A small pinion behind a window regulator's plate needs its outer bearing, and something to stop it and the large gear from drifting backward. Datum: pinion axis and the plate's rear face; distances run backward. The large gear's pivot lies in direction 180°.

- Pinion: 21.4 mm across, 0.2 to 4.9 mm.
- Its shaft ends in a 5 mm pilot that needs support behind the pinion. The pilot reaches 6.6 mm; its last 0.3 mm is chamfered.
- Large gear: 113.6 mm tip radius, axis 120.4 mm away; rim from 1.05 to 4.1 mm. It slides into mesh from its own side.
- Rivets: three, 3.5 mm, at 20 mm radius, at -90°, 0° and 90°.
- A lifting arm sweeps past at 8.6 mm.

The tooth force is 1.2 kN when the crank is forced, and about half reaches this bearing. The cavity is damp. Quantity: 20,000 a year.

A shallow drawn cup can be bearing and guard in one sheet. With 1.52 mm metal its floor lies from 5.1 to 6.6 mm behind the plate. That is 0.2 mm from the pinion, 1.0 mm from the gear's rim, and still 2.0 mm from the passing arm.

The cup is 24.5 mm inside, so the pinion turns freely. Toward the large gear, wall and flange are cut away from 5.5 mm beyond the axis, and the gear can slide in. A round tongue of floor remains behind the mesh, so it still backs up the gear's rim.

The pilot runs in a 5.2 mm hole. Less its chamfer, it bears on 1.22 mm of the sheet. With half of 1.2 kN the pressure is 600/(5 × 1.22) = 98 MPa, which S355 takes without a bush.

The 51 mm flange carries the three rivets. The cup is drawn first, then trimmed and pierced, so that the bearing hole is true to the rivet holes. It is zinc-plated.

The model, in CadQuery:

```python
"""Pinion cover. The z axis is the pinion's and points forward; the plate's rear face lies at z = -3.02, the large gear toward -x."""

import cadquery as cq

SHEET = 1.52
FORM_R = 1.5
SLIP = 0.2
PINION_W = 4.7
SEAT_DEEP = 1.5
RIVET_HOLE = 3.7
RIVET_R = 20
PILOT_D = 5
COVER_D, COVER_BORE, COVER_CUT = 51, 24.5, 5.5
SEAT_Z = -SEAT_DEEP
PINION_FACE = SEAT_Z - SHEET - SLIP
COVER_Z = PINION_FACE - PINION_W - SLIP
FLANGE_Z = SEAT_Z - SHEET
OUTER_R = FORM_R + SHEET  # outside of a bend

# The section of the sheet (radius, z), revolved about z
cover = (
    cq.Workplane("XZ")
    .moveTo(0, COVER_Z)
    .lineTo(COVER_BORE / 2 - FORM_R, COVER_Z)
    .tangentArcPoint((FORM_R, FORM_R))
    .lineTo(COVER_BORE / 2, FLANGE_Z - OUTER_R)
    .tangentArcPoint((OUTER_R, OUTER_R))
    .lineTo(COVER_D / 2, FLANGE_Z)
    .lineTo(COVER_D / 2, FLANGE_Z - SHEET)
    .lineTo(COVER_BORE / 2 + OUTER_R, FLANGE_Z - SHEET)
    .tangentArcPoint((-FORM_R, -FORM_R))
    .lineTo(COVER_BORE / 2 + SHEET, COVER_Z + FORM_R)
    .tangentArcPoint((-OUTER_R, -OUTER_R))
    .lineTo(0, COVER_Z - SHEET)
    .close()
    .revolve(360, (0, 0), (0, 1))
)

# open toward the large gear
outline = (
    cq.Workplane("XY")
    .box(COVER_D, 2 * COVER_D, 20, centered=(False, True, False))
    .translate((-COVER_CUT, 0, -20))
    .union(cq.Workplane("XY").circle(COVER_BORE / 2 - FORM_R - 0.2).extrude(-20))
    .edges("|Z")
    .filter(lambda e: 1 < abs(e.Center().y) < COVER_BORE / 2)
    .fillet(2)
)

pilot = cq.Workplane("XY").circle((PILOT_D + SLIP) / 2).extrude(-20)
rivets = (
    cq.Workplane("XY")
    .polarArray(RIVET_R, -90, 180, 3)
    .circle(RIVET_HOLE / 2)
    .extrude(-20)
)

result = cover.intersect(outline).cut(pilot).cut(rivets)
```
